- Base for a floor robot's control electronics, wired on the bench and then set into the frame as one unit.
- Datum: the plate's centre, with y along the robot.
- It stands on four M4 posts at 94 x 360 mm, 7 mm above the steel floor.
- A circuit board, 104 x 150 mm, is centred at y −95, with M3 screws at 94 x 140 mm. It must sit 7 mm above the plate.
- A 35 mm equipment rail, 196 mm long, is centred at y 80, held by two M4 x 8 screws 150 mm apart through its 1 mm base. Its modules weigh 1.3 kg.
- A cable bundle runs 61 mm to one side of the centre; the frame's wall is 80 mm to the other.
- Indoor vibration from hard wheels.
- 150 a year.

Once the plate is down, its underside is out of reach, so every thread has to be captive. That decides the material and thickness: 3 mm aluminium 5052-H32 is soft enough for clinch nuts and standoffs to grip, and thick enough to hold them. It is laser cut flat, with no bends.

The rail's two nuts go into 5.4 mm holes. An M4 x 8 screw passes 1 mm of rail and 3 mm of plate and ends 4 mm below, inside the 7 mm gap over the floor. The board's four standoffs sit in 4.2 mm holes.

The outline is 114 x 380 mm, 10 mm beyond the posts all round. That covers the board's width and stays 4 mm clear of the bundle's centre line. Corners are rounded by 4 mm for the hands that lift it in. Post holes are 4.5 mm, which forgives small errors in the welded floor.

CAD program (CadQuery, mm):

```python
"""Control plate."""

import cadquery as cq

CLEARANCE = {3: 3.4, 4: 4.5, 5: 5.5, 6: 6.6, 8: 9, 12: 12.2}
CLINCH = {4: (5.4, 7.9, 2), 5: (6.4, 8.7, 2), 6: (8.7, 11, 4)}  # shank, body, height
STANDOFF = {3: 4.2, 4: 7.1}
SIDE_PLATE = (114, 380, 3)
SIDE_PLATE_HOLES = (94, 360)
BOARD_Y = -95
BOARD_HOLES = (94, 140)
RAIL_Y = 80
RAIL_SCREWS = 150

result = (
    cq.Workplane("XY")
    .box(*SIDE_PLATE, centered=(True, True, False))
    .edges("|Z")
    .fillet(4)
    .faces(">Z")
    .workplane(origin=(0, 0, SIDE_PLATE[2]))
    .rarray(*SIDE_PLATE_HOLES, 2, 2)
    .hole(CLEARANCE[4])
    .faces(">Z")
    .workplane(origin=(0, RAIL_Y, SIDE_PLATE[2]))
    .rarray(1, RAIL_SCREWS, 1, 2)
    .hole(CLINCH[4][0])
    .faces(">Z")
    .workplane(origin=(0, BOARD_Y, SIDE_PLATE[2]))
    .rarray(*BOARD_HOLES, 2, 2)
    .hole(STANDOFF[3])
)
```
